Behind the moving pusher of a laboratory syringe pump, a button is pressed with a thumb or finger to free the drive nut from its screw. It sits on the nut's M6 stub, 10 mm long, whose shoulder stands 2 mm behind the pusher's back face; the nut slides in a 12 mm bore there, its axis 13 mm above the deck, against a spring that rises from 11 to 15 N. The stroke must end after those 2 mm, however hard the user presses. Gloved hands and 70% ethanol touch it daily, and 400 are needed each year.

The button must also be the stop, so its diameter matters most. At 19 mm it is wider than the 12 mm bore, and after 2 mm its flat face meets the pusher. Inside the chamfer, a ring 2.7 mm wide bears there, so a hard press goes into the pusher and not into the nut. The button still clears the deck by 3.5 mm.

It is turned from 6061 bar and anodised, which stands wiping with ethanol. The M6 thread is 11.5 mm deep for a 10 mm stub, so the button tightens on the nut's shoulder and the 2 mm gap comes out right. With the drill's run-out the hole is 14.5 mm deep. The pressed end must stay closed, without a hole to hold liquid, and that sets the length of 18 mm: the hole is drawn with a flat bottom, but the 118° point of the 5 mm drill goes 1.5 mm deeper, to 16 mm, and would come through the end of a 16 mm button. At 18 mm, 2 mm of metal is left beyond the point. Both rims have 0.8 mm chamfers for the fingers.

The model, in build123d:

```python
"""Release button. z = 0 is the face that sits on the nut's shoulder; z runs along the nut's axis, away from the pusher."""

from build123d import *

Z = Vector(0, 0, 1)
PITCH = {3: 0.5, 4: 0.7, 5: 0.8, 6: 1, 8: 1.25}
CHAMFER = 0.5
BUTTON_D, BUTTON_L, NUT_STUB = 19, 18, 10  # the length leaves 2 beyond the tap drill's point, which isn't drawn
LOW = (Align.CENTER, Align.CENTER, Align.MIN)
CUT = Mode.SUBTRACT


def bore(points, into, d, depth):
    with Locations(*[Plane(p, z_dir=into) for p in points]):
        Cylinder(d / 2, depth, align=LOW, mode=CUT)


def tapped(points, into, d, depth):
    """Blind metric threads, drilled three pitches deeper."""
    bore(points, into, d, depth)
    bore(points, into, d - PITCH[d], depth + 3 * PITCH[d])


def turned(*outline, bore_d=0):
    """A round piece about z, from its outline of (diameter, z)."""
    with BuildPart() as part:
        with BuildSketch(Plane.XZ):
            Polygon((bore_d / 2, outline[0][1]), *[(d / 2, z) for d, z in outline], (bore_d / 2, outline[-1][1]), align=None)
        revolve(axis=Axis.Z)
    return part.part


def barrel(d, z0, z1, c=CHAMFER):
    """Outline of a cylinder with both edges chamfered."""
    return [(d - 2 * c, z0), (d, z0 + c), (d, z1 - c), (d - 2 * c, z1)]


BUTTON = barrel(BUTTON_D, 0, BUTTON_L, 0.8)

with BuildPart() as button:
    add(turned(*BUTTON))
    tapped([(0, 0, 0)], Z, 6, NUT_STUB + 1.5)

result = button.part
```
